A servomotor swings a robot's turret through this pinion, which meshes with a wheel of module 2.5, 96 teeth and 26 mm width, on 150 mm centres, in a closed room with grease. Measured from the shoulder of the motor's shaft, the shaft is 32 mm in diameter and 53 mm long, has a 10 by 8 mm key from 10 to 50 mm that stands 3 mm proud, and is tapped M8 in its end; the wheel's teeth lie between 26 and 52 mm. The pinion must turn four times for each turn of the wheel, carry 35 N m at peak in both directions at up to 2,790 rpm, keep backlash near 0.2 mm, and be made 200 times a year.

Four to one against 96 teeth gives 24 teeth, and module 2.5 then gives the 150 mm centres. The peak tooth force is 35 / 0.030 = 1,170 N. Over the wheel's 26 mm that bends a tooth at about 1,170 / (26 × 2.5 × 0.34) = 53 MPa, so wear on the flanks decides the material: 16MnCr5, hobbed and case-hardened, with the bore ground afterwards.

The teeth are 30 mm wide and stand 2 mm past the wheel on each side, so a small axial error costs no contact. A hub of 46 mm diameter and 24 mm length carries them out to the wheel. Over the keyway, which is broached right through, it still has 3.7 mm of wall in the middle and 3.1 mm at the corners, where it is thinnest.

The whole piece is 54 mm long, 1 mm more than the shaft, so that a washer and screw in the shaft's end clamp the pinion to the shoulder and not the washer to the shaft. Each tooth is thinned by 0.1 mm, half of the backlash.

The part in build123d (millimetres):

```python
"""Swing pinion."""

import math
from typing import NamedTuple
from build123d import *

LEAD, SHORT_LEAD = 1, 0.5  # chamfers at the mouths of deep and of shallow seats
KEYS = {19: (6, 6, 3.5, 22), 25: (8, 7, 4, 22), 32: (10, 8, 5, 40)}  # DIN 6885 by shaft: width, height, depth in the shaft, length


class Gear(NamedTuple):
    module: float
    teeth: int
    width: int
    bore: int = 0
    length: int = 0  # with its hub
    hub: int = 0

    @property
    def backlash(self):
        return round(0.08 * self.module, 2)


J1_PINION = Gear(2.5, 24, 30, 32, 54, 46)
X, Y, Z = Vector(1, 0, 0), Vector(0, 1, 0), Vector(0, 0, 1)


def facing(way, x=0, y=0, z=0):
    """The plane through a point that looks along way. Its x is the piece's x, or y where it looks along x."""
    return Plane((x, y, z), x_dir=Y if abs(way.X) > 0.5 else X, z_dir=way)


def level(z):
    return facing(Z, z=z)


def polar(r, angle):
    return r * math.cos(math.radians(angle)), r * math.sin(math.radians(angle))


def corners(w, h, x=0, y=0):
    return [(x + sx * w / 2, y + sy * h / 2) for sx, sy in ((-1, -1), (1, -1), (1, 1), (-1, 1))]


def rect(w, h, r=0, x=0, y=0):
    return [(*p, r) for p in corners(w, h, x, y)]


def span(x0, x1, y0, y1, r=0):
    return rect(abs(x1 - x0), abs(y1 - y0), r, (x0 + x1) / 2, (y0 + y1) / 2)


def sketch(plane, points):
    """A face inside the corners (x, y) or (x, y, radius)."""
    points = [p for k, p in enumerate(points) if p[:2] != points[k - 1][:2]]
    if sum(a[0] * b[1] - a[1] * b[0] for a, b in zip(points, [*points[1:], points[0]])) < 0:
        points = points[::-1]
    spots, edges, turns = [Vector(p[0], p[1]) for p in points], [], []
    for k, here in enumerate(spots):
        r = points[k][2] if len(points[k]) > 2 else 0
        back, on = (spots[k - 1] - here).normalized(), (spots[(k + 1) % len(spots)] - here).normalized()
        half = math.radians(back.get_angle(on)) / 2
        turns.append((here + back * (r / math.tan(half)), here + (back + on).normalized() * (r / math.sin(half) - r), here + on * (r / math.tan(half))) if r else (here, None, here))
    for k, (start, middle, end) in enumerate(turns):
        if (start - turns[k - 1][2]).length > 1e-5:
            edges.append(Edge.make_line(turns[k - 1][2], start))
        if middle is not None:
            edges.append(Edge.make_three_point_arc(start, middle, end))
    face = Face(Wire(edges))
    return plane * (face if face.normal_at().Z > 0 else -face)


def spun(profile, plane=Plane.XY):
    """The solid that the corners (radius, height) sweep about the plane's normal."""
    return plane * Solid.revolve(sketch(Plane.XZ, profile), 360, Axis.Z)


def rod(plane, d, z0, z1, x=0, y=0):
    return plane * Solid.make_cylinder(d / 2, abs(z1 - z0), Plane((x, y, min(z0, z1))))


def slab(plane, points, height, draft=0, edge=0, bevel=0):
    """An outline raised (or sunk) by height, with draft, and its far edge rounded or bevelled."""
    face = sketch(plane, points)
    if draft:
        solid = Solid.extrude_taper(face if height > 0 else -face, plane.z_dir * height, draft)
    else:
        solid = Solid.extrude(face, plane.z_dir * height)
    far = solid.faces().sort_by(Axis(plane.origin, plane.z_dir * height))[-1].edges()
    return solid.fillet(edge, far) if edge else solid.chamfer(bevel, None, far) if bevel else solid


def teeth(plane, gear, turn=0):
    """Involute spur teeth, 20 degrees; a tooth stands on the x axis, turned by turn."""
    pitch, angle = gear.module * gear.teeth / 2, math.radians(20)
    base, tip, root = pitch * math.cos(angle), pitch + gear.module, pitch - 1.25 * gear.module

    def half(r):
        roll = math.acos(min(base / r, 1))
        return math.degrees((math.pi * gear.module / 2 - gear.backlash / 2) / (2 * pitch) + math.tan(angle) - angle - math.tan(roll) + roll)

    low = max(base, root)
    edges = []
    for k in range(gear.teeth):
        at = turn + k * 360 / gear.teeth
        for side in (-1, 1):
            edges.append(Edge.make_three_point_arc(*[polar(r, at + side * half(r)) for r in (low, (low + tip) / 2, tip)]))
            if low > root:
                edges.append(Edge.make_line(polar(root, at + side * half(low)), polar(low, at + side * half(low))))
        edges.append(Edge.make_three_point_arc(*[polar(tip, at + side * half(tip)) for side in (-1, 0, 1)]))
        edges.append(Edge.make_three_point_arc(polar(root, at + half(low)), polar(root, at + 180 / gear.teeth), polar(root, at + 360 / gear.teeth - half(low))))
    face = Face(Wire.combine(edges)[0])
    return plane * (face if face.normal_at().Z > 0 else -face)


class Seat(NamedTuple):
    """A bore that centres another piece. Its plane lies in the mouth, and looks out of it."""

    mouth: Plane
    d: float
    lead: float = LEAD
    grade: str = "H7"
    position: float = 0  # of those that set a mesh of gears


def lead_ins(seats):
    return [spun([(0, -s.lead - 1), (s.d / 2 - 1, -s.lead - 1), (s.d / 2 + s.lead + 0.2, 0.2), (0, 0.2)], s.mouth) for s in seats]


def back(plane):
    return Plane(plane.origin, plane.x_dir, -plane.z_dir)


TOP = Plane.XY


def keyway(plane, bore, z0, z1):
    width, height, sunk, _ = KEYS[bore]
    return slab(plane.offset(z0), span(0, bore / 2 + height - sunk + 0.3, -width / 2, width / 2), z1 - z0)


def pinion_profile(gear, bore):
    tip, hub, low = gear.module * (gear.teeth + 2) / 2, gear.hub / 2, gear.length - gear.width
    return [(gear.bore / 2 + SHORT_LEAD, 0), (hub - 0.5, 0), (hub, 0.5), (hub, low), (tip, low), (tip, gear.length), (bore / 2, gear.length), (bore / 2, SHORT_LEAD + (gear.bore - bore) / 2)]


gear = J1_PINION

with BuildPart() as piece:
    revolve(sketch(Plane.XZ, [(0, 0), *pinion_profile(gear, gear.bore)[1:4], (0, gear.length - gear.width)]), Axis.Z)
    extrude(teeth(level(gear.length - gear.width), gear), gear.width)
    add([rod(TOP, gear.bore, 0, gear.length), keyway(TOP, gear.bore, 0, gear.length)], mode=Mode.SUBTRACT)
    add(lead_ins([Seat(back(TOP), gear.bore, SHORT_LEAD)]), mode=Mode.SUBTRACT)

result = piece.part
```
